Each motor pod of the aircraft is open underneath, and I need the piece that closes it, carries the speed controller and takes away its heat.

Coordinates are from the motor's axis, x outward along the arm. The pod's flat underside is 68 mm across, with an opening of 58 x 46 mm (58 along x, corners R15). Two pillars with M3 threads end flush with that underside at (0, ±28). The controller weighs 30 g, covers x = -12 to 22 and y = ±17, except for a notch through its full height at x = 13 to 22 and y = ±7, and has M3 threads at (2, ±12). A navigation lamp with an M8 x 0.75 stem, 6 mm long, points down at (21, 0).

Air must get in and rain out through at least 500 mm² of openings. Flight loads reach 2 g. Six per aircraft makes 480 a year.

Heat settles the material: aluminium spreads what the controller gives off and sheds it to the air below. A disc of 2 mm 6061, 66 mm across, covers the opening and stays on the flat. It is laser-cut, since at 480 a year a flat blank with many slots needs no press tool, and anodised against rain.

The slots are 3.5 mm wide. Seven of them, 184 mm long in all, open about 625 mm². They all lie outside the controller's footprint, so its whole base touches metal except at the screws, and all inside the pod's opening, so none is blocked.

Four 3.4 mm holes take the pillars' and the controller's screws. The lamp's hole is tapped M8 x 0.75. In 2 mm that is under three turns, so a nut on top has to lock it. The stem is long enough for one.

CAD program (FreeCAD, mm):

```python
"""Pod floor."""

import FreeCAD as App
import Part
from FreeCAD import Vector

CLEAR_M3 = 3.4
PILLARS = [(0, 28), (0, -28)]
POD_FLOOR_D = 66
POD_FLOOR_T = 2
POD_VENT_W, POD_VENTS = 3.5, [(-14.5, 0, 44, 90), (-20, 0, 38, 90), (-25.5, 0, 28, 90), (4, 20.5, 28, 0), (4, -20.5, 28, 0), (25, 11, 9, 90), (25, -11, 9, 90)]  # x, y, length, heading
ESC_SCREWS = [(2, 12), (2, -12)]
LAMP_X, LAMP_THREAD = 21, 8


def bosses(points, d, z0, z1):
    """Cylinders from z0 to z1 at points."""
    return [Part.makeCylinder(d / 2, z1 - z0, Vector(x, y, z0)) for x, y in points]


def slot(length, width, height):
    """Slot along x, centred on the origin, from z = 0 up."""
    r = width / 2
    a = length / 2 - r
    wire = Part.Wire([
        Part.LineSegment(Vector(-a, -r, 0), Vector(a, -r, 0)).toShape(),
        Part.Arc(Vector(a, -r, 0), Vector(a + r, 0, 0), Vector(a, r, 0)).toShape(),
        Part.LineSegment(Vector(a, r, 0), Vector(-a, r, 0)).toShape(),
        Part.Arc(Vector(-a, r, 0), Vector(-a - r, 0, 0), Vector(-a, -r, 0)).toShape(),
    ])
    return Part.Face(wire).extrude(Vector(0, 0, height))


floor = Part.makeCylinder(POD_FLOOR_D / 2, POD_FLOOR_T)
for x, y, length, heading in POD_VENTS:  # air in, rain out
    vent = slot(length, POD_VENT_W, POD_FLOOR_T)
    vent.Placement = App.Placement(Vector(x, y, 0), App.Rotation(Vector(0, 0, 1), heading))
    floor = floor.cut(vent)
for hole in bosses(PILLARS + ESC_SCREWS, CLEAR_M3, 0, POD_FLOOR_T):
    floor = floor.cut(hole)
for hole in bosses([(LAMP_X, 0)], LAMP_THREAD, 0, POD_FLOOR_T):
    floor = floor.cut(hole)

result = floor
Part.show(result)
```
